- The tongue of a large animated dinosaur, seen from the path through its open mouth.
- It is glued to the flat mouth floor, and moves with the jaw through 30°.
- Datum: the floor's top face and rear edge, on the middle line.
- The floor is 472 mm long. The lower teeth stand in two rows that close in toward the front: 100 mm off the middle at 117 mm from the rear edge, 68 mm at 320 mm, and 14 mm at 449 mm. They are up to 24 mm thick.
- With the mouth shut, the soft palate comes down to 34 mm over the floor at 45 mm from the rear edge, and rises 29 mm for each 100 mm farther forward. Soft contact there is allowed.
- Rain can reach it. 12 a year.

Since it may touch the palate, the tongue is soft foam, cold-moulded in one piece and coated like the rest of the mouth.

Its base is cut flat to sit on the floor. It is 387 mm long and at most about 128 mm wide, and narrows toward the front as the teeth close in, so about 12 mm or more stays free beside it. The tip ends about 45 mm behind the front teeth.

From a thin root it rises to about 76 mm near the tip, whose underside lifts off the floor. That shows a shadow under the tip and makes it look alive from a distance.

About 70 mm from the rear edge it is 50 mm high, where the palate leaves 40 mm, so the shut mouth squeezes it there by about 10 mm. The foam gives way. From about 130 mm forward it stays clear.

CAD program (CadQuery, mm):

```python
"""Tongue. The origin lies 45 mm ahead of the floor's rear edge and 12 mm below its top face, on the middle line; the tip points to -y."""

import math
from itertools import accumulate
import cadquery as cq


def faired(rows, step):
    """Sections about a step apart, on natural splines through the rows."""
    gaps = [math.hypot((math.dist(a[:2], b[:2]) + math.dist(a[2:4], b[2:4])) / 2, a[4] - b[4]) for a, b in zip(rows, rows[1:])]
    knots, columns = [0, *accumulate(gaps)], []
    count = round(knots[-1] / step)
    for v in zip(*rows):
        bend = [0.0] * len(v)
        for _ in range(30):
            for k, (g, h) in enumerate(zip(gaps, gaps[1:]), 1):
                bend[k] = (6 * ((v[k + 1] - v[k]) / h - (v[k] - v[k - 1]) / g) - g * bend[k - 1] - h * bend[k + 1]) / (2 * (g + h))
        column = []
        for i in range(count + 1):
            s = knots[-1] * i / count
            k = max(n for n in range(len(gaps)) if knots[n] <= s)
            t = (s - knots[k]) / gaps[k]
            column.append(v[k] * (1 - t) + v[k + 1] * t - gaps[k] ** 2 / 6 * t * (1 - t) * (bend[k] * (2 - t) + bend[k + 1] * (1 + t)))
        columns.append(column)
    return list(zip(*columns))


def on_section(row, angle):
    """The point of a section at that angle from its back, toward +x."""
    y0, z0, y1, z1, half, full, egg, x = row
    s, c = round(math.sin(math.radians(angle)), 12), math.cos(math.radians(angle))
    r = (abs(s) ** full + abs(c) ** full) ** (-1 / full)
    depth = math.hypot(y0 - y1, z0 - z1) / 2
    dy, dz = (y0 - y1) / 2 / depth, (z0 - z1) / 2 / depth
    out, up = half * r * s * (1 + egg * r * c), depth * (1 + r * c)
    return (x + out, y1 + dy * up, z1 + dz * up)


def along_folds(rings):
    """The facets that lie closer to a ridge or fold if they split the other way."""
    def bow(*corners):
        a, b, c, d = (rings[i][j][0] for i, j in corners)
        return abs(a - b - c + d)

    return {(i, j + 1) for i in range(1, len(rings) - 2) for j in range(1, len(rings[0]) - 2) if bow(*[(i + k, j + 1 - k) for k in range(-1, 3)]) + 2 < bow(*[(i + k, j + k) for k in range(-1, 3)])}


def is_flat(a, b, c, d):
    u, v, w = ([q - p for p, q in zip(a, corner)] for corner in (b, c, d))
    return abs(sum(u[k] * (v[k - 2] * w[k - 1] - v[k - 1] * w[k - 2]) for k in range(3))) < 1e-7


def facets_of(rings, flipped):
    facets = [rings[0][::-1], rings[-1]]
    for i, (a, b) in enumerate(zip(rings, rings[1:])):
        for k in range(len(a)):
            p, q, r, s = a[k - 1], a[k], b[k], b[k - 1]
            if k == 0 and is_flat(p, q, r, s):
                facets.append((p, q, r, s))
            else:
                facets += [(p, q, s), (q, r, s)] if (i, k) in flipped else [(p, q, r), (p, r, s)]
    return facets


def faceted(rings, flipped):
    """A loft of flat facets between rings of corners; the first and the last ring are flat."""
    faces = [cq.Face.makeFromWires(cq.Wire.makePolygon(corners, close=True)) for corners in facets_of(rings, flipped)]
    return cq.Solid.makeSolid(cq.Shell.makeShell(faces))


def carved(sections, count):
    """A body through the sections, at so many angles all round."""
    rings = [[on_section(row, 360 * k / count) for k in range(count)] for row in sections]
    return faceted(rings, along_folds(rings))


GUM = 12
TONGUE_ROWS = [(40, 16, 40, -30, 30, 2, 0, 0), (0, 52, 0, -18, 56, 2.5, 0, 0), (-130, 70, -130, -8, 57, 2.6, 0, 0), (-250, 78, -250, 8, 46, 2.6, 0, 0), (-315, 88, -320, 40, 33, 2.3, 0, 0), (-346, 82, -348, 68, 8, 2, 0, 0)]

above_gum = cq.Workplane("XY", origin=(0, 0, GUM)).box(1000, 1000, 1000, centered=(True, True, False))
tongue = cq.Workplane(obj=carved(faired(TONGUE_ROWS, 20), 22)).intersect(above_gum)

result = tongue
```
